- Handle of a drive tray: pushes it home into a cage, locks it and ejects it.
- Datum: pivot axis, lever shut; x toward the free end, y rearward, z up from the lever's underside.
- Pivot: 3 mm upright pin, between pads 10.6 mm apart.
- Cage wall: inner face x −7.4; front edge y −3.6; slot from y −1.0 to 4.0. Nothing past x −10.4.
- The connector needs 25 N each way, over about 6 mm; finger 10 N at most.
- Catch tooth: from x 45.2, y −3.1 to −1.6, rear face slanted 22°; catch body from x 46.9.
- Open stop, at 50°: a wall end in line with the pin, 5.9 to 8.0 mm behind it.
- A torsion spring, 4.8 mm across and 5.3 high, sits round the pin.
- Withstands 30 N at the tip.
- Cooling air for 4 W enters through it.
- UL 94 V-0; 100,000 a year.

The force ratio comes first. With 9.6 mm from pin to heel end and 46.4 mm to the tip, 25 N at the cage needs 5.2 N at the finger before friction. The heel enters the slot to seat the tray. A spur 8.2 mm long, about 1 mm clear of the cage's front edge when shut, ejects it. The spur's front corner swings outward while the lever opens. With a 0.5 mm rounding it would reach x −10.8, 0.4 mm past the limit of −10.4, so it is rounded by 1.8 mm and reaches only x −10.2.

The heel's back points straight at the pin, so it lies flat on the wall end at 50 degrees. A 30 N pull then gives 1,392 N·mm at the bore, roughly 25 MPa, which V-0 PC-ABS carries.

The bar is 9.7 mm deep and 10.4 mm high, moulded along its pivot. A slide hollows the back to 2 mm walls, which makes room for the spring, and forms seven air slits of 4.3 × 6 mm. A rib holds the coil in line with the bore until the pin is in.

The tip's notch is 1.6 mm deep, so the tooth doesn't touch its bottom, and its rear shoulder follows the tooth's 22 degrees.

The part in CadQuery (millimetres):

```python
"""Lever."""

from math import cos, radians, sin, tan
import cadquery as cq

DRAFT, PLAY = 0.5, 0.2
LEVER_PIN_D = 3
FACE_Y = 0.3
BAR_H = 10.4
LEVER_AT, LEVER_OPEN = (-28, 7.6), 50
LEVER_L, LEVER_T, LEVER_WALL = 46.4, 9.7, 2
NOSE_L, KNUCKLE = 5.4, 3.4
LIP, NOTCH_D, LATCH_Y, UNDERCUT = 1.9, 1.6, 5.5, 22
SLITS, SLIT_W, SLIT_H, SLIT_PITCH, SLIT_X = 7, 4.3, 6, 5.3, 24.4
CAGE_Y, CAGE_SLOT_Y, BACKLASH = 4, 6.6, 1.1
HEEL_L, HEEL_T, HEEL_R, HEEL_CORE, STOP_R = 9.6, 1.8, 1.3, (-5.2, 1.4), 7.8
SPUR_L, SPUR_H, SPUR_R, RAKE = 8.2, 8.4, 1.8, 8
WIRE = 0.6
WIND_R = 2.1


def across(y):
    """The upright plane at y, seen from the front."""
    return cq.Workplane("XZ", origin=(0, y, 0))


def lever_hollow():
    """The channel in the lever's back, which houses its spring, and the air slits in its face"""
    floor, left, right = FACE_Y + LEVER_WALL - LEVER_AT[1], -WIND_R - WIRE / 2 - PLAY, LEVER_L - NOTCH_D - LEVER_WALL
    channel = cq.Sketch().rect(right - left, BAR_H - 2 * LEVER_WALL).vertices().fillet(0.6)
    slits = (
        cq.Sketch()
        .rarray(SLIT_PITCH, 1, SLITS, 1)
        .rect(SLIT_W, SLIT_H)
        .reset()
        .vertices()
        .fillet(0.8)
    )
    hollow = (
        across(floor)
        .center((left + right) / 2, BAR_H / 2)
        .placeSketch(channel)
        .extrude(floor - KNUCKLE - 1, taper=-DRAFT)
    )
    hollow = hollow.union(
        across(floor).center(SLIT_X, BAR_H / 2).placeSketch(slits).extrude(LEVER_WALL + 0.5, taper=1)
    )
    # A rib and the channel's end hold the coil in line with the bore until the pin is in
    rib = across(floor).center(-1, BAR_H / 2).rect(2 * WIND_R, 1.2).extrude(floor - left, taper=DRAFT)
    return hollow.cut(rib)


def spur_step():
    """The spur is lower than the lever"""
    height = BAR_H - SPUR_H
    spread = 2 * height * tan(radians(1))
    top = CAGE_SLOT_Y - LEVER_AT[1] - HEEL_R - 0.5
    return (
        cq.Workplane("XY", origin=(-1.5 * NOSE_L, top - LEVER_T / 2, SPUR_H))
        .rect(NOSE_L, LEVER_T)
        .workplane(offset=height)
        .rect(NOSE_L + spread, LEVER_T + spread)
        .loft(ruled=True)
    )


def between(x0, x1, y0=-100):
    """Selects the plan's corners from x0 to x1, behind y0"""
    return cq.selectors.BoxSelector((x0, y0, -1), (x1, 100, 1))


face, latch = FACE_Y - LEVER_AT[1], LATCH_Y - LEVER_AT[1]
back, notch = face + LEVER_T, LEVER_L - NOTCH_D
heel, spur = CAGE_SLOT_Y - LEVER_AT[1], CAGE_Y - BACKLASH - LEVER_AT[1]
root = [(-NOSE_L, y + (length - NOSE_L) * tan(radians(RAKE))) for y, length in ((heel, HEEL_L), (spur, SPUR_L))]
# The heel's back points at the pin, and lies on the end of the bezel's wall when the lever is open
turn = radians(LEVER_OPEN)
stop = [(-r * sin(turn), r * cos(turn)) for r in (KNUCKLE / cos(turn), STOP_R)]
outline = [
    (-SPUR_L, face), (LEVER_L, face), (LEVER_L, face + LIP), (notch, face + 2 * LIP),
    (notch, latch + NOTCH_D * tan(radians(UNDERCUT))), (LEVER_L, latch), (LEVER_L, latch + 1.2),
    (LEVER_L - 1.4, back - 0.4), (LEVER_L - 2.8, back), (2 * KNUCKLE, back), (KNUCKLE, KNUCKLE),
    *stop, (-HEEL_L, heel + HEEL_T), (-HEEL_L, heel), *root, (-SPUR_L, spur),
]
plan = (
    cq.Sketch()
    .polygon(outline + outline[:1])
    .vertices(between(-HEEL_L - 1, -NOSE_L - 0.2, spur - 0.1)).fillet(0.5).reset()
    # The spur's front corner swings out furthest, and is rounded more to stay within the limit
    .vertices("<XY").fillet(SPUR_R).reset()
    .vertices(between(-NOSE_L - 0.1, -NOSE_L + 0.1)).fillet(HEEL_R).reset()
    .vertices(between(-NOSE_L + 1, 2 * KNUCKLE + 1)).fillet(1).reset()
    .vertices(between(LEVER_L / 2, LEVER_L + 1)).fillet(0.25).reset()
)
lever = (
    cq.Workplane("XY", origin=(0, 0, BAR_H))
    .placeSketch(plan)
    .extrude(-BAR_H, taper=DRAFT)
    .cut(lever_hollow())
    .cut(spur_step())
    .cut(cq.Workplane("XY").circle((LEVER_PIN_D + PLAY) / 2).extrude(BAR_H))
)
# A cored hole keeps the heel's walls even
lever = lever.cut(cq.Workplane("XY").center(*HEEL_CORE).circle(0.8).extrude(BAR_H, taper=DRAFT))

result = lever
```
